On an air-driven spindle turning at up to 94,000 rpm, a disc is needed between the rear bearing and the turbine rotor. It closes the open nozzles in the rotor's face, shields the bearing from spent air, and passes the shaft nut's clamping force on.

Distances run back from the bearing's rear face:
- The shaft is 12.005 mm to 3, then tapers to 11.02 at 4.
- The bearing's inner ring may be touched up to 15.5 mm diameter.
- The bearing's housing is bored 24.004 mm, opening to 24.6 at its end, at 2.
- The rotor, 28 mm in diameter, starts at 4.5.
- Air at 6 bar pushes on up to 230 mm² of the disc, about 140 N.

It must be balanced. 100 a year.

The gap between bearing and rotor fixes the thickness at 4.5 mm; speed asks for a true, strong disc. I turn it from 42CrMo4, grind bore and both faces, and balance it. The bore is 12.008 mm, so it centres closely on the shaft.

The outline has three steps. A 15.5 mm land, 0.5 high, touches only the inner ring. A 23.6 mm step runs inside the housing's bore with 0.2 mm all round, narrow enough to shield the bearing without rubbing. A 28 mm flange, 2 thick, matches the rotor and covers its nozzles, 0.5 mm clear of the housing's end.

At 94,000 rpm the rim moves at 138 m/s, and 7,850 x 138² is about 150 MPa of hoop stress, well within this steel. The shaft nut's clamping holds it against the air.

The part in CadQuery (millimetres):

```python
"""Slinger. Z runs back from the spindle's nose; the bearing's rear face is at z = 119."""

import cadquery as cq

REAR_BORE, REAR_D, REAR_W = 12, 24, 6
REAR_PAIR = 107
REAR_SHOULDER = 15.5
SPINDLE_FIT = 0.005
REAR_JOURNAL = REAR_BORE + SPINDLE_FIT
SLINGER_Z = REAR_PAIR + 2 * REAR_W
ROTOR_Z = 123.5
CLOSE = 0.003
ROTOR_D = 28
SLINGER = [(REAR_SHOULDER, SLINGER_Z), (REAR_SHOULDER, SLINGER_Z + 0.5), (REAR_D - 0.4, SLINGER_Z + 0.5), (REAR_D - 0.4, ROTOR_Z - 2), (ROTOR_D, ROTOR_Z - 2), (ROTOR_D, ROTOR_Z)]

result = (
    cq.Workplane("XZ")
    .polyline([(0, SLINGER_Z)] + [(d / 2, z) for d, z in SLINGER] + [(0, ROTOR_Z)])
    .close()
    .revolve(360, (0, 0, 0), (0, 1, 0))
    .faces(">Z")
    .workplane(origin=(0, 0, ROTOR_Z))
    .hole(REAR_JOURNAL + CLOSE)
)
```
